- Carries a round motor drive board in a robot's shoulder and takes away its heat: 5 W, with the casting at 50 °C and the board below 85 °C.
- Datum: the board's centre.
- Board: 58 mm across, held 4 mm off the plate by M3 screws at radius 24, at 60°, 180° and 300°. A soft pad (6 W/mK) fills the gap under its hot area, x 7.5 to 20, y ±11.
- Mounts for M4 at radius 45, ±38°. One plate sits on casting bosses 12 mm across, the next above it on aluminium pillars, 8 mm across and 18 mm high.
- A cable bundle passes the centre in a 12 mm grommet.
- Plugs 5.2 mm wide from the board below reach into the plate's level: one at (24, 0) that lies along y, and two at (1.4, 20.7) and (−9.9, 20.7) that lie along x and are about 10 mm long.
- 400 a year.

Heat has to travel from a patch near the centre to two mounts at the rim, between plugs that stand in the way. So the plate is a paddle under the hot patch with a broad wing to each mount. A narrow arm the other way only holds the third board screw.

The pad gives 0.004 / (6 × 0.0125 × 0.022) = 2.4 K/W. The wings are about 16 mm wide and 30 mm long. In 3 mm 6061 they add about 1.9 K/W together. At 5 W that is some 22 K, so about 72 °C, and a few degrees more on the plate that stands on pillars. Contact joints come on top, and 85 °C leaves room for them.

The outline stops at x = 20 in the middle and at x = 7.5 beside the wings, which clears the three plugs, by about 1 mm at the closest. It is laser cut flat. The M3 holes are tapped, so no nuts are needed behind.

CAD program (CadQuery, mm):

```python
"""Heat plate 25. The origin lies on the line through the board's centre; z = 0 is the face that sits on the bosses or pillars, and the board is toward +z."""

import math
import cadquery as cq

CLEAR = {2: 2.2, 2.5: 2.7, 3: 3.4, 4: 4.5, 5: 5.5, 6: 6.6, 8: 9}
BARREL = 114  # housing: outside diameter


def polar(radius, angle):
    return radius * math.cos(math.radians(angle)), radius * math.sin(math.radians(angle))


BOARD_BORE = 12
BOARD_SCREW = 3
BOARD_SCREWS = [polar(48 / 2, angle) for angle in (60, 180, 300)]
HEAT_PLATE_T = 3
HEAT_PAD = (7.5, 20)
HEAT_BOSS = 12
CAST_WALL = 4

ear_radius = BARREL / 2 - CAST_WALL - 8
heat_screws = [polar(ear_radius, angle) for angle in (-38, 38)]

# A paddle under the board's hot area, a wing to each mount and an arm to the third screw; the plugs of the board below stand between them.
near, far = HEAT_PAD
ear_x, ear_y = heat_screws[1]
along_x, along_y = polar(HEAT_BOSS / 2, 38)
tips = [(ear_x + along_x + side * along_y, ear_y + along_y - side * along_x, 5.5) for side in (1, -1)]

# corners (x, y, radius)
corners = [(far, 8, 2), *tips, (near, 24.5, 4), (near, 11, 3), (-11, 11, 3), (-11, 4.5, 3), (-28.5, 4.5, 4)]
corners += [(x, -y, r) for x, y, r in corners[::-1]]

plate = cq.Workplane("XY").polyline([(x, y) for x, y, _ in corners]).close().extrude(HEAT_PLATE_T)
for x, y, r in corners:
    plate = plate.edges("|Z").edges(cq.selectors.NearestToPointSelector((x, y, HEAT_PLATE_T / 2))).fillet(r)

plate = (
    plate.faces(">Z").workplane(origin=(0, 0, HEAT_PLATE_T)).hole(BOARD_BORE)
    .faces(">Z").workplane(origin=(0, 0, HEAT_PLATE_T)).pushPoints(heat_screws).hole(CLEAR[4])
    .faces(">Z").workplane(origin=(0, 0, HEAT_PLATE_T)).pushPoints(BOARD_SCREWS).hole(BOARD_SCREW)
)

result = plate
```
